Two of these hold a ladder runway above a rack: 4,000 a year, indoors. Each is welded to a flat steel base plate and bolted to one runway rail.

Heights are from the plate's top. The rail is 38 mm high and 10 mm thick, with its underside at 157 mm. It lies flat against the stand-off and takes two M8 bolts, 22 mm apart, at 176 mm. A clamp 40 mm wide passes under the rail and needs one more M8 bolt at 142 mm, midway between the others. On the rail's side, the base plate ends 37.5 mm from the rail's contact face at one of the two; at the other it runs on.

Before the runway is joined to the building's, someone may hang 15 kg at its far end, 714 mm along the rail from here. Assume that one stand-off takes all of it.

The hung weight gives 147 N x 0.714 m = 105 N m, in the plane of the rail. A flat bar set edgeways to that moment suits it: 32 mm wide and 6 mm thick. Through a 9 mm hole on its centreline the modulus is about 1,000 mm³, so the stress is 105 MPa against 235 for S235.

At the top the bar widens to 44 mm over the full height of the rail, which leaves 6.5 mm of metal outside each rail bolt hole and covers the clamp's width. The clamp's bolt goes through the neck at 142 mm; two more 9 mm holes follow below at 27 mm spacing.

The foot is bent under the rail. It measures 43 mm overall and stops 0.5 mm inside the plate's edge, and is fillet-welded to the plate.

It is laser-cut, which makes profile and holes together, then bent once with an inside radius equal to its thickness. It is powder-coated after welding, with the rail's seat masked for earthing.

CAD program (OpenSCAD, mm):

```openscad
// Stand-off. Its foot is welded to the plate. The rail is bolted to its head, at y = 0.

$fn = 96;

M8_HOLE = 9;
RACK_H = 2134;
RAIL_H = 38;
RAIL_Z = 2316;
RAIL_TOP = RAIL_Z + RAIL_H / 2;
DECK_T = 6;
DECK_Z = RACK_H + DECK_T;
STAND_W = 32;
STAND_T = 6;
STAND_FOOT = 43;
STAND_PITCH = 27;
STRAP_BOLT_Z = 2282;
STAND_HEAD = 44;
STAND_FILLET = 3;
RAIL_BOLT_X = [-11, 11];
EPS = 0.1;

top = RAIL_TOP - DECK_Z;
neck = RAIL_TOP - RAIL_H - DECK_Z;

// Starts below the foot, so that the foot's corners stay sharp
half = [
    [STAND_W / 2, -2 * STAND_FILLET],
    [STAND_W / 2, neck - STAND_T],
    [STAND_HEAD / 2, neck],
    [STAND_HEAD / 2, top]
];

// Quarter arc of the bend, from the foot up to the upright
function bend(r) = [
    for (i = [0 : $fn / 4])
        let (a = -90 + i * 360 / $fn)
            [-STAND_T + r * cos(a), 2 * STAND_T + r * sin(a)]
];

function reversed(list) = [for (i = [len(list) - 1 : -1 : 0]) list[i]];

// Bent strip; the inside radius is STAND_T
module strip() {
    rotate([90, 0, 90])
        linear_extrude(height = STAND_HEAD + 2 * EPS, center = true)
            polygon(concat(
                [[STAND_T - STAND_FOOT, 0]],
                bend(2 * STAND_T),
                [[STAND_T, top + EPS], [0, top + EPS]],
                reversed(bend(STAND_T)),
                [[STAND_T - STAND_FOOT, STAND_T]]
            ));
}

module outline() {
    rotate([90, 0, 0])
        linear_extrude(height = 2 * STAND_FOOT, center = true)
            // Outer corners, then inner ones
            offset(r = STAND_FILLET) offset(delta = -STAND_FILLET)
                offset(r = -STAND_FILLET) offset(delta = STAND_FILLET)
                    polygon(concat(half, [for (p = reversed(half)) [-p[0], p[1]]]));
}

module holes() {
    points = concat(
        [for (n = [0 : 2]) [0, STRAP_BOLT_Z - DECK_Z - n * STAND_PITCH]],
        [for (x = RAIL_BOLT_X) [x, RAIL_Z - DECK_Z]]
    );
    for (p = points)
        translate([p[0], 0, p[1]])
            rotate([90, 0, 0])
                cylinder(d = M8_HOLE, h = 2 * STAND_FOOT, center = true);
}

difference() {
    intersection() {
        strip();
        outline();
    }
    holes();
}
```
